- Closes the connector box at the rear of a robot's base and carries its electrical parts. Datum: the centre of the box's opening, x across, y up.
- Box: opening 260 x 96, flat rim 304 x 136 with a gasket. Ten M5 threads at x ±141 and ±47, y ±58, and at x ±141, y 0.
- Outside: a power connector, cut-out 112 x 35, M4 at 130 x 32; a signal connector, cut-out 65 x 35, M4 at 83 x 32; a battery holder, cut-out 36 x 64, M4 at 32 x 76, plus two for its drawer, 76 apart on its centreline.
- Inside: a 90 x 44 circuit board on four M3 standoffs, 80 x 34 apart, and an M5 earth terminal that needs bare metal.
- Plugs are pushed in and levered by hand.
- Spray outside: IP65. 300 pieces a year.

IP65 decides the thickness. No thread for the connectors, battery, board or earth may go right through, and the deepest hole, for the M4 of the battery drawer, ends 11.2 mm down with its drill point. A 12 mm plate of 6061 keeps them all blind. It also stays flat on its gasket between ten screws when plugs are levered in.

The outline and the three cut-outs are laser-cut, then the holes are drilled and tapped.

Everything that reaches inward must pass the 260 x 96 opening. The power connector lies level in the upper right, with the board behind the plate below it. The signal connector stands upright left of centre, and the battery is at the far left, where its drawer can be pulled from outside.

The earth screw has a milled spot of Ø14, 0.5 deep, which is left unpainted so that its washer bites bare metal.

The part in CadQuery (millimetres):

```python
"""Connector plate."""

from math import radians, tan
import cadquery as cq

PITCH = {3: 0.5, 4: 0.7, 5: 0.8}
CLEARANCE = {5: 5.5}  # ISO 273
POINT = tan(radians(20))  # height of a 140 degree drill point per mm of radius
RUNOUT = 3  # pitches that a blind hole is drilled past its thread


def corners(x, y):
    return [(x, y), (-x, y), (-x, -y), (x, -y)]


def spots(at, points):
    return [(at[0] + x, at[1] + y) for x, y in points]


def oblong(w, h, r, height):
    return cq.Workplane("XY").rect(w, h).extrude(height).edges("|Z").fillet(r)


def tapped(m, depth, sink=None):
    """The cutter of a blind tapped hole, with its mouth at the origin and z out of the metal."""
    r, core = m / 2, (m - PITCH[m]) / 2
    drilled = depth + RUNOUT * PITCH[m]
    if sink:
        mouth = [(0, 1), (sink[0] / 2, 1), (sink[0] / 2, -sink[1]), (r, -sink[1])]
    else:
        mouth = [(0, 0.01), (r, 0.01)]
    section = mouth + [(r, -depth), (core, -depth), (core, -drilled), (0, -drilled - core * POINT)]
    return cq.Workplane("XZ").polyline(section).close().revolve(360, (0, 0, 0), (0, 1, 0))


def spread(tool, points, z=0):
    """Copies of a cutter at points of the face at height z."""
    shape = tool.val()
    return (
        cq.Workplane("XY", origin=(0, 0, z))
        .pushPoints(points)
        .eachpoint(lambda loc: shape.moved(loc), useLocalCoordinates=True)
    )


PANEL_W = 304
PANEL_H = 136
PANEL_T = 12
PANEL_SCREWS = [(x, y) for x in (-141, -47, 47, 141) for y in (-58, 58)] + [(-141, 0), (141, 0)]

# Heavy-duty connectors: place on the plate and pitch of the screws
POWER_AT, POWER_LENGTH = (62, 26), 130
SIGNAL_AT, SIGNAL_LENGTH = (-46, 0), 83  # stands upright
BOARD_SPOT = (72, -23)
BOARD_SCREWS = corners(40, 17)
BATTERY_AT, BATTERY_CUT, BATTERY_SCREWS = (-109, 0), (36, 64), corners(16, 38)
DRAWER_SCREWS = [(0, -38), (0, 38)]  # the battery's drawer comes out from outside
EARTH_SPOT, EARTH_SPOT_FACE = (2, -32), (14, 0.5)  # milled, and left bare

SOCKET_TAPS = (
    spots(POWER_AT, corners(POWER_LENGTH / 2, 16))
    + spots(SIGNAL_AT, corners(16, SIGNAL_LENGTH / 2))
    + spots(BATTERY_AT, BATTERY_SCREWS)
)

plate = (
    oblong(PANEL_W, PANEL_H, 8, PANEL_T)
    .cut(oblong(POWER_LENGTH - 18, 35, 3, PANEL_T + 2).translate((*POWER_AT, -1)))
    .cut(oblong(35, SIGNAL_LENGTH - 18, 3, PANEL_T + 2).translate((*SIGNAL_AT, -1)))
    .cut(oblong(*BATTERY_CUT, 3, PANEL_T + 2).translate((*BATTERY_AT, -1)))
)

screw_holes = (
    cq.Workplane("XY", origin=(0, 0, -1))
    .pushPoints(PANEL_SCREWS)
    .circle(CLEARANCE[5] / 2)
    .extrude(PANEL_T + 2)
)

result = (
    plate.cut(screw_holes)
    .cut(spread(tapped(4, 7.5), SOCKET_TAPS, PANEL_T))
    .cut(spread(tapped(3, 7).mirror("XY"), spots(BOARD_SPOT, BOARD_SCREWS)))
    .cut(spread(tapped(4, 8.5), spots(BATTERY_AT, DRAWER_SCREWS), PANEL_T))
    .cut(spread(tapped(5, 7.5, EARTH_SPOT_FACE).mirror("XY"), [EARTH_SPOT]))
)
```
